The fixed axle of a hub motor wheel. It carries the wheel in a fork, holds the stator and lets the cable in. z runs along it from the stator's middle.

- Fork: 4 mm plates with inner faces at z = 39.5 and -36.5, slots 10.1 wide along the 90 degree direction, M12 x 1.25 nuts 12 high. A 2 mm washer lies under the front nut.
- Bearings: two 6002 (15 bore), at 22 to 31 each side; their inner rings need a shoulder of at least 17. A 0.2 to 1 mm shim goes inside the front one.
- Lip seals for a 15 shaft, at 31.5 to 34.5 each side.
- Stator hub: 18.00 bore, z = -17 to 17, with a 6 x 6 x 16 key centred at z = 3, at 90 degrees.
- Cable: 6.5, from the rear end; plugs of 6 x 2.8 must pass. A rubber sleeve round the cable, 8.1 across, is pressed 4 mm deep into that end. Wires leave at 90 degrees through the hub's notch, z = -17 to -11.
- Load: 600 N at z = 3; torque 9 N m.
- 10,000 a year.

Everything slides on from an end, so the diameters step up toward the middle: M12, 15, 18, and a 20 mm collar that stops the stator hub. I turn it from C45 bar and grind only the bearing journals and the hub's seat. That seat is 18.04, for a press fit.

The seal lands are 14.91, just under the 14.99 journals, so the bearings pass them freely. Undercuts let the rings sit square on their shoulders.

Flats of 10 run right up to the fork shoulders, and the thread runs out 1.5 short of them. Each end is 16 or 18 long, so its nut has all 12 mm on the thread.

The cable gets a 7 mm bore from the rear and an 8 x 10 window with round ends. The bore weakens the rear thread most: 20 N m on the nut gives about 8.3 kN on 47 mm2, or 180 MPa. Bending reaches only 15 MPa, at the front undercut. Zinc protects what isn't ground.

CAD program (CadQuery, mm):

```python
"""Axle."""

import math
import cadquery as cq

LEAD = 0.5
BEARING_BORE = 15
BEARING_W = 9
BEARING_Z = 22
BEARING_TOP = BEARING_Z + BEARING_W
BEARING_RELIEF_H = 0.5
SEAL_Z = BEARING_TOP + BEARING_RELIEF_H
SHIM_T = 0.5
END_FLOAT = 0.05
PRESS_LEAD = (0.3, 1)
CARRIER_HALF = 17
CARRIER_BORE_R = 9
KEY_W = 6
KEY_L = 16
KEY_Z = 3
KEY_SEAT_DEPTH = 3.5
THREAD_D = 12
FLATS = 10
END_CHAMFER = 0.9
SHOULDER_EDGE = 0.3
FRONT_END, FRONT_SHOULDER, REAR_SHOULDER, REAR_END = 57.5, 39.5, -36.5, -52.5
JOURNAL_R = (BEARING_BORE - 0.01) / 2  # g6: the inner rings stand still under their load and slide on
SEAL_LAND_R = JOURNAL_R - 0.04  # h11, fine-turned and plated; the bare, ground journals lie wholly inside the seals
UNDERCUT_W, UNDERCUT_R = 1.5, 7.3  # at both bearing shoulders
SEAT_R, SEAT_PILOT_R, SEAT_START = CARRIER_BORE_R + 0.02, CARRIER_BORE_R - 0.05, -9  # the rear shoulder's face is 17.3 across, for the 6002's 17
COLLAR_R, COLLAR_TOP = 10, BEARING_Z - SHIM_T - END_FLOAT
CENTRE_D, CENTRE_DEPTH, CENTRE_MOUTH = 2.5, 5, 3.6
DRIVER_MARKS, MARK_FROM, MARK_TO, MARK_DEPTH, MARK_START = 6, 2.6, 4.3, 0.2, 30
CABLE_BORE_D, CABLE_BORE_END, WINDOW_W, WINDOW_L, WINDOW_Z = 7, -13, 8, 10, -15.5  # the plugs of the signal leads pass bore and window
SLEEVE_SEAT_D, SLEEVE_SEAT_L = 7.8, 4
DRILL_POINT = 0.3  # height of a 118 degree point, in diameters


def tan(degrees):
    return math.tan(math.radians(degrees))


def axle_end(end, shoulder):
    """One end of the axle, as distances from the middle: thread, lead-in for seal and bearing, and the seal's land."""
    thread, (lead_r, lead_l) = THREAD_D / 2, PRESS_LEAD
    return [(thread - END_CHAMFER, end), (thread, end - END_CHAMFER), (thread, shoulder), (SEAL_LAND_R - lead_r, shoulder), (SEAL_LAND_R, shoulder - lead_l), (SEAL_LAND_R, SEAL_Z)]


def axle_outline():
    """The turned outside from the rear end to the front end."""
    journal = lambda stop: [(JOURNAL_R, BEARING_TOP), (JOURNAL_R, stop + UNDERCUT_W), (UNDERCUT_R, stop + UNDERCUT_W), (UNDERCUT_R, stop)]
    rear = [(r, -z) for r, z in axle_end(-REAR_END, -REAR_SHOULDER) + journal(BEARING_Z)]
    middle = [(SEAT_PILOT_R - SHOULDER_EDGE, -BEARING_Z), (SEAT_PILOT_R, SHOULDER_EDGE - BEARING_Z), (SEAT_PILOT_R, SEAT_START - LEAD),
              (SEAT_R, SEAT_START), (SEAT_R, CARRIER_HALF), (COLLAR_R, CARRIER_HALF), (COLLAR_R, COLLAR_TOP)]
    return rear + middle + (axle_end(FRONT_END, FRONT_SHOULDER) + journal(COLLAR_TOP))[::-1]


def window():
    """The wires' window, which opens the cable bore toward +y."""
    return cq.Workplane("ZX", origin=(0, 0, WINDOW_Z)).slot2D(WINDOW_L, WINDOW_W).extrude(COLLAR_R)


def cable_bore():
    """The drilled bore, from its point to the cable sleeve's seat."""
    seat_floor = REAR_END + SLEEVE_SEAT_L
    return [(0, CABLE_BORE_END + DRILL_POINT * CABLE_BORE_D), (CABLE_BORE_D / 2, CABLE_BORE_END),
            (CABLE_BORE_D / 2, seat_floor + DRILL_POINT * (SLEEVE_SEAT_D - CABLE_BORE_D)), (SLEEVE_SEAT_D / 2, seat_floor)]


def flats(shoulder, end):
    """What the two flats take off the thread between shoulder and end."""
    return (
        cq.Workplane("XY", origin=(0, 0, shoulder))
        .rarray(FLATS + THREAD_D, 1, 2, 1)
        .rect(THREAD_D, THREAD_D)
        .extrude(end - shoulder)
    )


def make_axle():
    cone = (CENTRE_MOUTH - CENTRE_D) / 2 / tan(30)
    centre = [(CENTRE_MOUTH / 2, FRONT_END), (CENTRE_D / 2, FRONT_END - cone), (CENTRE_D / 2, FRONT_END - CENTRE_DEPTH),
              (0, FRONT_END - CENTRE_DEPTH - DRILL_POINT * CENTRE_D)]
    profile = [*axle_outline(), *centre, *cable_bore(), (SLEEVE_SEAT_D / 2, REAR_END)]
    key_seat = (
        cq.Workplane("ZX", origin=(0, CARRIER_BORE_R - KEY_SEAT_DEPTH, KEY_Z))
        .slot2D(KEY_L, KEY_W)
        .extrude(KEY_W)
    )
    mark = (
        cq.Workplane("XY")
        .box(MARK_TO - MARK_FROM, MARK_DEPTH * math.sqrt(2), MARK_DEPTH * math.sqrt(2))
        .rotate((0, 0, 0), (1, 0, 0), 45)
        .val()
    )
    marks = (
        cq.Workplane("XY", origin=(0, 0, FRONT_END))
        .polarArray((MARK_FROM + MARK_TO) / 2, MARK_START, 360, DRIVER_MARKS)
        .eachpoint(lambda loc: mark.moved(loc))
    )
    return (
        cq.Workplane("XZ")
        .polyline(profile)
        .close()
        .revolve(360, (0, 0, 0), (0, 1, 0))
        .cut(flats(FRONT_SHOULDER, FRONT_END))
        .cut(flats(REAR_SHOULDER, REAR_END))
        .cut(key_seat)
        .cut(window())
        .cut(marks)
    )


result = make_axle()
```
